- Front housing of a servo gearbox. It carries the output bearings and joins the gearbox to the machine.
- Datum: the machine's face, x positive towards the gearbox.
- Machine: bore 90 H7; four M8 on a 120 mm circle, on the diagonals.
- Two taper bearing cups, 68 mm, backs at x = 0 and 5. Radial loads: 9.3 kN front, 5.3 kN rear.
- Shaft seal 72 x 8, outer face at x = -29.5.
- Ring gear, 120 mm outside, face at x = 33: recess 95 H7, 4.2 deep, its first 1.2 mm widened to 99.2 for a 95 x 1.5 O-ring, which seals against this housing's face; four M6 screws on a 107 mm circle at 0, 90, 180 and 270 degrees, reaching 12 mm in; on the same circle two 5 mm dowels at 100 and 280 degrees, standing out 7.5.
- Planet carrier, 82 mm, turns from x = 25 on.
- Torque 82 N m. Oil inside, 70 K above assembly temperature; dust outside.
- Room: 140 mm square.
- 2,000 a year.

The cups decide the material. An aluminium housing 70 K warmer would grow about 0.055 mm away from a 68 mm steel cup, more than the 0.04 mm grip. Ductile iron grows almost as steel does. It is sand-cast round a core, with 2.5 mm of stock on the turned faces.

A 62 mm shoulder, 5 mm long, parts the cups. About 11 mm of iron stands between the front cup and the pilot's outside. The gear room is 86 mm, 2 mm clear of the carrier. A spigot 3.8 mm long centres the ring gear, so the dowel holes are 5.1 mm and only clock it.

The ring gear overhangs the M8 screws, so no straight driver reaches them. The neck is scooped at the diagonals to about 51.5 mm from the axis, and each flange corner is milled flat to 7.5 mm. That leaves 25.5 mm in front of the ring gear for an M8 x 20 hexagon screw and a spanner from the side.

The part in FreeCAD (millimetres):

```python
"""Output housing. z here is the brief's x, from the same face; angles run from this program's x towards its y."""

import math
import FreeCAD as App
import Part
from FreeCAD import Vector

PITCH = {3: 0.5, 4: 0.7, 5: 0.8, 6: 1, 12: 1.75}  # metric coarse threads
LEAD_IN = 0.5
AIR = 160  # a diameter outside every blank
CUP_GRIP = 0.04
SLIP = 0.03  # play of a spigot in its recess; both are finish-turned, g6 in H7
SAND_STOCK = 2.5
DRAFT = 1
TAPER = (40, 68, 19)  # 32008
OUTPUT_SEAL = (50, 72, 8)
PILOT_D, PILOT_L = 90, 30  # g6, into the machine's bore
PILOT_RELIEF_D, PILOT_RELIEF_W = 89.4, 2.5
FLANGE_SIDE, CORNER_D, FLANGE_T, CORNER_CHAMFER = 120, 140, 9, 0.8
MOUNT_CIRCLE, MOUNT_HOLE, MOUNT_CHAMFER = 120, 9, 0.4  # for four ISO 4017 M8 x 20 of class 10.9 on ISO 7089 washers, tightened from the side with a spanner
SEAT_R, SEAT_EDGE, SEAT_DEPTH = 40, 51.6, 1.5  # each corner is milled flat for head, washer and spanner
NECK_D, NECK_END, NECK_ROOT = 119, 33, 3.5
SCOOP_FLOOR, SCOOP_R, SCOOP_BLEND = 51.5, 300, 12
CUP_SHOULDER_D, CUP_SHOULDER_L = 62, 5  # between the two bearing cups
CASE_SPIGOT_D = 95
CASE_SPIGOT_L = 3.8
GEAR_ROOM_D, GEAR_ROOM_FRONT = 86, 22  # round the carrier
CASE_CIRCLE = 107
CASE_THREAD = 14
CASE_ANGLES = (0, 90, 180, 270)
DOWEL_L = 40
DOWEL_ANGLES = (100, 280)
DOWEL_HOLE, DOWEL_MOUTH = 5.1, 5.8  # the dowels are tight in the ring only: they clock the housings, which the spigots centre
RING_L = 25
DIAGONALS = (45, 135, 225, 315)
DOWEL_DEPTH = (DOWEL_L - RING_L) / 2
UP, DOWN = Vector(0, 0, 1), Vector(0, 0, -1)


def polar(radius, angle, z=0):
    return Vector(radius * math.cos(math.radians(angle)), radius * math.sin(math.radians(angle)), z)


def on_circle(diameter, angles, z=0):
    return [polar(diameter / 2, a, z) for a in angles]


def corners(rows):
    """A turned outline as (radius, z) points, with its chamfers worked in."""
    points, out = [(row[0] / 2, row[1]) for row in rows], []
    for k, row in enumerate(rows):
        if len(row) == 2:
            out.append(points[k])
            continue
        for near in (points[k - 1], points[(k + 1) % len(rows)]):
            share = row[2] / math.dist(points[k], near)
            out.append(tuple(a + (b - a) * share for a, b in zip(points[k], near)))
    return out


def turned(rows):
    points = [Vector(r, 0, z) for r, z in corners(rows)]
    half = Part.Face(Part.makePolygon(points + points[:1]))
    return half.revolve(Vector(0, 0, 0), UP, 360)


def clipped_square(side, diameter, z, height):
    """A square with its corners turned off, drafted inwards as it rises."""
    inset = height * math.tan(math.radians(DRAFT))
    low, high = side / 2, side / 2 - inset
    # a wedge narrows along y, so it is stood up
    square = Part.makeWedge(-low, 0, -low, -high, -high, low, height, low, high, high)
    square = square.rotated(Vector(0, 0, 0), Vector(1, 0, 0), 90).translated(Vector(0, 0, z))
    return square.common(Part.makeCone(diameter / 2, diameter / 2 - inset, height, Vector(0, 0, z)))


def arc(centre, radius, start, end, axis=UP):
    """The arc from start to end, counterclockwise about axis."""
    circle = Part.Circle(centre, axis, radius)
    return Part.ArcOfCircle(circle, circle.parameter(start), circle.parameter(end)).toShape()


def neck_outline(z, inset):
    """The round neck with its four scoops and blended corners, all moved inwards by inset."""
    rim, scoop, blend = NECK_D / 2 - inset, SCOOP_R + inset, SCOOP_BLEND - inset
    # the blends' centres, from the triangle of neck, scoop and blend centres
    scoop_at, blend_at, reach = SCOOP_FLOOR + SCOOP_R, NECK_D / 2 - SCOOP_BLEND, SCOOP_R + SCOOP_BLEND
    turn = math.degrees(math.acos((blend_at**2 + scoop_at**2 - reach**2) / (2 * blend_at * scoop_at)))
    edges = []
    for a in DIAGONALS:
        scoop_centre = polar(scoop_at, a, z)
        first, last = polar(blend_at, a - turn, z), polar(blend_at, a + turn, z)
        scoop_start = first + (scoop_centre - first).normalize() * blend
        scoop_end = last + (scoop_centre - last).normalize() * blend
        edges += [
            arc(first, blend, polar(rim, a - turn, z), scoop_start),
            arc(scoop_centre, scoop, scoop_start, scoop_end, DOWN),
            arc(last, blend, scoop_end, polar(rim, a + turn, z)),
            arc(Vector(0, 0, z), rim, polar(rim, a + turn, z), polar(rim, a + 90 - turn, z)),
        ]
    return Part.Wire(edges)


def drill_depth(size, thread):
    return thread + 2.5 * PITCH[size]


def tapped_hole(size, thread, point):
    return [
        Part.makeCylinder((size - PITCH[size]) / 2, drill_depth(size, thread), point, DOWN),
        Part.makeCylinder(size / 2, thread, point, DOWN),
    ]


def countersink(diameter, point, way):
    """A 90 degree cone, going into the face along way."""
    return Part.makeCone(diameter / 2, 0, diameter / 2, point, way)


def output_housing_casting():
    lean, pilot = math.tan(math.radians(DRAFT + 0.5)), PILOT_D + 2 * SAND_STOCK
    front, back = -PILOT_L - SAND_STOCK, NECK_END + CASE_SPIGOT_L + SAND_STOCK
    flange = Part.makeCylinder(AIR / 2, FLANGE_T + SAND_STOCK, Vector(0, 0, -SAND_STOCK))
    inset = (back - FLANGE_T) * math.tan(math.radians(DRAFT))
    neck = Part.makeLoft([neck_outline(FLANGE_T, 0), neck_outline(back, inset)], True, True)
    casting = flange.fuse(neck).removeSplitter()
    root = [e for e in casting.Edges if abs(e.CenterOfMass.z - FLANGE_T) < 1e-3 and e.Vertexes[0].Point.Length < AIR / 2 - 5]
    casting = casting.makeFillet(NECK_ROOT, root)
    casting = casting.common(clipped_square(FLANGE_SIDE + 0.2, CORNER_D + 0.2, -SAND_STOCK, back + SAND_STOCK))
    spigot = Part.makeCone(pilot / 2, pilot / 2 + PILOT_L * lean, -SAND_STOCK - front, Vector(0, 0, front))
    return casting.fuse(spigot).removeSplitter()


def output_housing_outline():
    spigot, end, seal, seat = CASE_SPIGOT_D - SLIP, NECK_END + CASE_SPIGOT_L, OUTPUT_SEAL[2] - PILOT_L + 0.5, TAPER[1] - CUP_GRIP
    pilot, corner = PILOT_D - 0.02, CORNER_D - 2 * CORNER_CHAMFER
    return [(OUTPUT_SEAL[1], -PILOT_L, LEAD_IN), (pilot, -PILOT_L, 1), (pilot, -PILOT_RELIEF_W), (PILOT_RELIEF_D, -PILOT_RELIEF_W), (PILOT_RELIEF_D, 0), (corner, 0),
            (AIR, (AIR - corner) / 2), (AIR, NECK_END), (spigot, NECK_END), (spigot, end, 0.3), (GEAR_ROOM_D, end, LEAD_IN), (GEAR_ROOM_D, GEAR_ROOM_FRONT),
            (seat, GEAR_ROOM_FRONT, 1), (seat, CUP_SHOULDER_L), (CUP_SHOULDER_D, CUP_SHOULDER_L), (CUP_SHOULDER_D, 0), (seat, 0), (seat, seal, LEAD_IN), (OUTPUT_SEAL[1], seal)]


housing = output_housing_casting().common(turned(output_housing_outline()))

seat_z = FLANGE_T - SEAT_DEPTH
seats = [Part.makeCylinder(SEAT_R, NECK_END, polar(SEAT_EDGE + SEAT_R, a, seat_z)) for a in DIAGONALS]
housing = housing.cut(seats)

holes = []
for point in on_circle(MOUNT_CIRCLE, DIAGONALS):
    holes.append(Part.makeCylinder(MOUNT_HOLE / 2, FLANGE_T, point))
    holes.append(countersink(MOUNT_HOLE + 2 * MOUNT_CHAMFER, point, UP))
    holes.append(countersink(MOUNT_HOLE + 2 * MOUNT_CHAMFER, point + Vector(0, 0, seat_z), DOWN))
for point in on_circle(CASE_CIRCLE, CASE_ANGLES, NECK_END):
    holes += tapped_hole(6, CASE_THREAD, point)
for point in on_circle(CASE_CIRCLE, DOWEL_ANGLES, NECK_END):
    holes.append(Part.makeCylinder(DOWEL_HOLE / 2, DOWEL_DEPTH + 1, point, DOWN))
    holes.append(countersink(DOWEL_MOUTH, point, DOWN))
housing = housing.cut(holes).removeSplitter()

result = housing
Part.show(result)
```
